- In a serving robot's head, this panel holds the circuit board with the lit eyes and hides the inside of the head behind a see-through red visor.
- Datum: the panel's front face and the middle of the board; x across, y up.
- It must go in from the front through a smooth, symmetrical window that passes (0, 81), (45, 75), (85, 59), (112, 37), (127, 3), (112, -21), (85, -34), (45, -44) and (0, -47).
- The board, 182 x 64 mm, stands 12 mm in front on three threaded standoffs with 6 mm long M3 studs, at x = -85, 0 and 85, y = 0.
- Two cable plugs point backward from the board at (±50, -4) and must be reachable.
- Behind is a 70 mm wide bracket with M4 nuts at (±22, 0) and a 5.5 mm hole at (0, 0), which clears the end of the middle standoff's stud.
- The load is the board's own weight, well under 0.5 kg, with the shaking of a tiled floor.
- One per robot, 100 a year.

The panel is both a mount and a mask. I laser-cut it from 3.04 mm aluminium 5052-H32, which is stiff enough for the light board and thick enough for six turns of M3 thread. Black paint keeps it from showing through the visor.

The outline repeats the window, drawn in by 1.7 to 3.2 mm. It fills nearly the whole view, yet still passes through from the front, so the eyes can be serviced without opening the head.

Three tapped M3 holes take the standoffs directly. Two 4.5 mm holes at x = ±22 take the M4 screws to the bracket, between the standoffs, where a driver reaches them before the board goes on.

Behind the plugs are two rounded openings of 36 x 18 mm, centred at x = ±54. They let plugs and leads through and are largely hidden by the board in front.

The part in build123d (millimetres):

```python
"""Eye panel. Its back lies on z = 0; its front face, the datum, lies on z = 3.04.

The heights in WINDOW count from the head's centre, 13 below the middle of the board.
"""

import math
from build123d import *

SIDES = (1, -1)
CLEAR = {3: 3.4, 4: 4.5, 5: 5.5, 6: 6.6, 8: 9}  # clearance holes
COLLAR_T = 3.04
VISOR_Z = 13
WINDOW = ((0, 94), (45, 88), (85, 72), (112, 50), (127, 16), (112, -8), (85, -21), (45, -31), (0, -34))
EYE_BOARD_HOLES = [(-85, 0), (0, 0), (85, 0)]
EYE_PLUGS = [(s * 50, -4) for s in SIDES]
EYE_PANEL_SCREWS = [(s * 22, 0) for s in SIDES]


def holes(places, d):
    """Round holes in the sketch in hand."""
    with Locations(*places):
        Circle(d / 2, mode=Mode.SUBTRACT)


def window_outline(inset=0):
    """The opening behind the visor, seen from the front."""
    points = [(x * (1 - inset / WINDOW[4][0]), VISOR_Z + (z - VISOR_Z) * (1 - inset / 50)) for x, z in WINDOW]
    return Face(Wire([Edge.make_spline([*points, *((-x, z) for x, z in points[-2:0:-1])][::-1], periodic=True)]))


with BuildPart() as panel:
    with BuildSketch():
        add(Location((0, -VISOR_Z)) * window_outline(2))
        holes(EYE_BOARD_HOLES, 3)
        holes(EYE_PANEL_SCREWS, CLEAR[4])
        with Locations(*[(x + math.copysign(4, x), y) for x, y in EYE_PLUGS]):
            RectangleRounded(36, 18, 4, mode=Mode.SUBTRACT)
    extrude(amount=COLLAR_T)

result = panel.part
```
